The forearm of a robot turns in one crossed roller bearing at the front of an aluminium housing. This part holds the bearing in and carries the front oil seal. Distances run forward from the housing's front face.

- Bearing: 150 mm outside, standing 2 mm proud. Its outer ring is split and must be clamped through a shim of 0.5 mm nominal, 130 mm inside; the inner ring turns and lies within 124 mm.
- Shaft flange, 120 mm, turns inside this part. Seal: 120 × 140 × 7 mm.
- An O-ring lies in a 156 mm rebate of the housing and needs a flat cover.
- The housing's face is flat out to 180 mm diameter. The forearm turns past at 19 mm.
- Tilting moment on the bearing: 600 N m in motion.
- Oil inside, IP54 outside; 3,000 a year.

The tilting moment tries to push the split ring out, so this is a clamp first and a seal carrier second. Twelve M5 screws on a 164 mm circle see at most 4 × 600 / (12 × 0.164) = 1.2 kN each. At 8 N m they give about 9 kN, so the ring stays nipped. That puts 9,000 / 33 = 270 MPa under each head, close to the yield of 6061 aluminium, hence C45 steel, turned from tube and painted.

A recess of 150 mm, 2.5 mm deep, takes the proud bearing and its shim. The lip that presses them is 6.5 mm thick and ends at 128 mm, clear of the turning ring. In front of it the 140 mm seal seat is 8 mm deep.

The outside is 176 mm and tapers to 152 mm at the nose, 17 mm from the housing, which leaves 2 mm to the forearm. The screw heads sit in counterbores. A small drilled mark on the nose shows the joint's zero.

CAD program (OpenSCAD, mm):

```openscad
// J4 bearing cap. J4 is the forearm's axis, along z; z = 0 is the housing's front face and +z leads into the housing, so the cap stands forward to -z.

$fn = 96;
eps = 0.01;

LEAD = 0.5;  // lead-in chamfer of seats and spigots
SHIM = 0.5;  // as drawn; each shim is chosen at assembly, from 0.2 to 0.8
MARK_D = 3;  // witness marks: the two of a joint stand in line at its zero
MARK_DEPTH = 1;
CLEARANCE = 5.5;  // M5
SINK = 9.5;  // counterbores

J4_BEARING = [100, 150, 20];
J4_BEARING_Z = -2;  // along J4 from the housing's front face
J4_SHAFT_FLANGE = 120;
J4_CAP_R = 88;
J4_CAP_NOSE = 76;
J4_CAP_H = 17;
J4_CAP_LIP = 64;
// the steel cap clamps the bearing's split outer ring; its screws are drawn to 8 N m
J4_CAP_BOLTS = 12;
J4_CAP_BOLTS_R = 82;
J4_CAP_BOLTS_GRIP = 6;
J4_CAP_MARK = [-73, 0, -J4_CAP_H];
J4_FRONT_SEAL = [J4_SHAFT_FLANGE, 140, 7];
J4_FRONT_SEAL_Z = -9;

// Places its children on a bolt circle about z: so many, evenly spaced off the axes.
module bolt_circle(r, count) {
    for (k = [0 : count - 1])
        rotate([0, 0, 360 * (k + 0.5) / count])
            translate([r, 0, 0])
                children();
}

// A clearance hole from the joint face, with a counterbore that reaches so far back from the head's seat.
module passes(grip, sunk) {
    translate([0, 0, -grip - eps])
        cylinder(d = CLEARANCE, h = grip + 2 * eps);
    translate([0, 0, -grip - sunk])
        cylinder(d = SINK, h = sunk);
}

module mark() {
    translate([0, 0, -1.5])
        cylinder(d = MARK_D, h = MARK_DEPTH + 1.5);
}

// (radius, z)
J4_CAP_PROFILE = [
    [J4_FRONT_SEAL[1] / 2, -J4_CAP_H + LEAD],
    [J4_FRONT_SEAL[1] / 2 + LEAD, -J4_CAP_H],
    [J4_CAP_NOSE, -J4_CAP_H],
    [J4_CAP_R, -8],
    [J4_CAP_R, -LEAD],
    [J4_CAP_R - LEAD, 0],
    [J4_BEARING[1] / 2 + LEAD, 0],
    [J4_BEARING[1] / 2, -LEAD],
    [J4_BEARING[1] / 2, J4_BEARING_Z - SHIM],
    [J4_CAP_LIP, J4_BEARING_Z - SHIM],
    [J4_CAP_LIP, J4_FRONT_SEAL_Z],
    [J4_FRONT_SEAL[1] / 2, J4_FRONT_SEAL_Z]
];

module cap() {
    difference() {
        rotate_extrude($fn = 360)
            polygon(J4_CAP_PROFILE);
        bolt_circle(J4_CAP_BOLTS_R, J4_CAP_BOLTS)
            passes(J4_CAP_BOLTS_GRIP, J4_CAP_H);
        translate(J4_CAP_MARK)
            mark();
    }
}

cap();
```
